A robotic mower's display board sits in an open-topped plastic tray under the outer shell, and this gasket keeps rain out of the joint between them. Measured from the tray's centre, the tray's rim is a rounded rectangle, 182.9 x 86.9 mm inside and 186.9 x 90.9 mm outside, with corner radii of 3.4 and 5.5 mm; with the tray screwed home, the rim stands 1.3 mm below the shell's flat underside. A wall hangs from the shell 45.9 mm behind the centre, with a 0.5 mm radius at its foot. Over the rim's front side the underside opens into a hollow 77 mm wide, for the rain sensor's two pins; a rib bridges it, level with the underside, and its lower face is 2.4 mm wide, from 43.0 to 45.4 mm ahead of the centre. The tray comes off for repairs, the mower stays outdoors all season, and 10,000 gaskets are needed a year.

The joint is flat and long, and both faces are mouldings that may be slightly warped, so the seal has to be soft and follow them. Closed-cell foam does that without soaking up water.

I take it 2 mm thick. In the 1.3 mm gap it is squeezed by 0.7 mm, or 35 %, which leaves reserve where the gap is wider.

The ring is 186.8 x 90.8 mm outside and 181.4 x 85.4 mm inside, so the band is 2.7 mm wide. It covers practically the whole 2 mm rim and reaches 0.7 mm past its inner edge, which allows for a tray that sits a little off centre. Under the rib at the front, only 0.4 mm of this is backed. The outer edge ends 45.4 mm behind the centre, just short of the radius at the wall's foot, so the band lies flat.

A steel-rule die cuts both outlines from self-adhesive sheet. The adhesive side goes on the shell, so the gasket stays in place when the tray is removed.

The model, in FreeCAD:

```python
"""Console gasket. Self-adhesive, under the shell. The tray's centre is at x = 0, y = 43, with the rear toward +y; the adhesive face is at z = 2."""

import FreeCAD as App
import Part
from FreeCAD import Vector

GASKET_T = 2
PANEL_BOARD = (182, 74)
PANEL_Y = 49
TRAY_L = 86
TRAY_T = 2


def tray_outline(out):
    """The panel board's outline, drawn forward round the rain pins, moved outward and made GASKET_T thick; its round corners keep their centres."""
    wide, long = PANEL_BOARD[0] + 2 * out, TRAY_L + 2 * out
    y = PANEL_Y + (PANEL_BOARD[1] - TRAY_L) / 2
    block = Part.makeBox(wide, long, GASKET_T, Vector(-wide / 2, y - long / 2, 0))
    upright = [e for e in block.Edges if e.BoundBox.ZLength > GASKET_T / 2]
    return block.makeFillet(3 + out, upright)


outside, inside = tray_outline(TRAY_T + 0.4), tray_outline(-0.3)
gasket = outside.cut(inside)

result = gasket
Part.show(result)
```
